Please design the arm that holds the bin filler over the robot's fruit bin. It rides on a vertical lift with 800 mm of travel, at 20 mm/s.

Datum: the face of the lift's aluminium plate on the bin's side. The filler is an upright aluminium channel. Its side wall lies parallel to the arm's length, from 1,151 to 1,311 mm out, flat but for the last 7.5 mm, where it bends into the back wall, and the arm may only lie on the outer side of that wall's plane. On the other side, 10 mm off, a fixed chute ends that the arm must pass as it rises.

Channel, spreader and the fruit inside weigh about 12 kg, with their centre 1,280 mm out and 155 mm beside the arm. Ruts triple the load. The spreader should sag by no more than 5 mm at rest. Two lugs for the lift's cylinder are welded under the arm near the plate. Rain and dust; 20 a year.

The load hangs far out and to one side, so the arm needs a closed section that resists both bending and twist. A rectangular tube of 6063-T6, 60 mm wide, 80 mm high and 3 mm thick, does this at under 3 kg, and the lift has to raise every kilogram. It is simply sawn to length and welded to plate and channel, which are aluminium too.

At 1,311 mm it ends flush with the channel's far edge, so all 152.5 mm of the side wall's flat can be welded. Its flat side lies on that wall, which keeps it clear of the chute.

At rest the root carries 118 N x 1.28 m plus 18 N m of its own weight, 169 N m in all. Over a section modulus of 18,400 mm³ that is 9 MPa, and 28 MPa over ruts, low enough for metal softened by welding. The filler's weight makes it sag by 118 x 1,280³ / (3 x 69,000 x 736,000) = 1.6 mm.

The model, in build123d:

```python
"""Boom. Drawn in its place on the robot with the lift down: the plate's face is at y = 2384, y runs out along the arm, z is up, and the channel's side wall lies at x = 80."""

from build123d import *

CENTRE = [(0, 0)]
LIFT_SEAT_Y = 2424
LIFT_BLOCK_H = 40  # HGH25CA, from the rail's seat to the block's face
LIFT_PLATE_Y = LIFT_SEAT_Y - LIFT_BLOCK_H
FILLER_X = -45
FILLER_HALF = 125
FILLER_Y = (3535, 3695)
BOOM_Z = (2200, 2280)
BOOM_X = (FILLER_X + FILLER_HALF, FILLER_X + FILLER_HALF + 60)
CUT = Mode.SUBTRACT


def Y(y):
    """The plane square to y; sketches on it give (x, z)."""
    return Plane.XZ.offset(-y)


def laid(plane, sketch):
    """The sketch on its plane, facing along the positive axis."""
    faces = [plane * face for face in sketch.faces()]
    return Sketch([-face for face in faces] if plane.z_dir.Y < -0.5 else faces)


def rect(plane, u0, u1, v0, v1, r=0):
    return rects(plane, abs(u1 - u0), abs(v1 - v0), [((u0 + u1) / 2, (v0 + v1) / 2)], r)


def rects(plane, width, height, spots=CENTRE, r=0):
    with BuildSketch() as s:
        with Locations(*spots):
            RectangleRounded(width, height, r) if r else Rectangle(width, height)
    return laid(plane, s.sketch)


def box_section(plane, u0, u1, v0, v1, wall, r=0):
    with BuildSketch() as s:
        add(rect(Plane.XY, u0, u1, v0, v1, r))
        add(rect(Plane.XY, u0 + wall, u1 - wall, v0 + wall, v1 - wall, max(r - wall, 0)), mode=CUT)
    return laid(plane, s.sketch)


with BuildPart() as p:
    extrude(box_section(Y(LIFT_PLATE_Y), *BOOM_X, *BOOM_Z, 3), FILLER_Y[1] - LIFT_PLATE_Y)

result = p.part
```
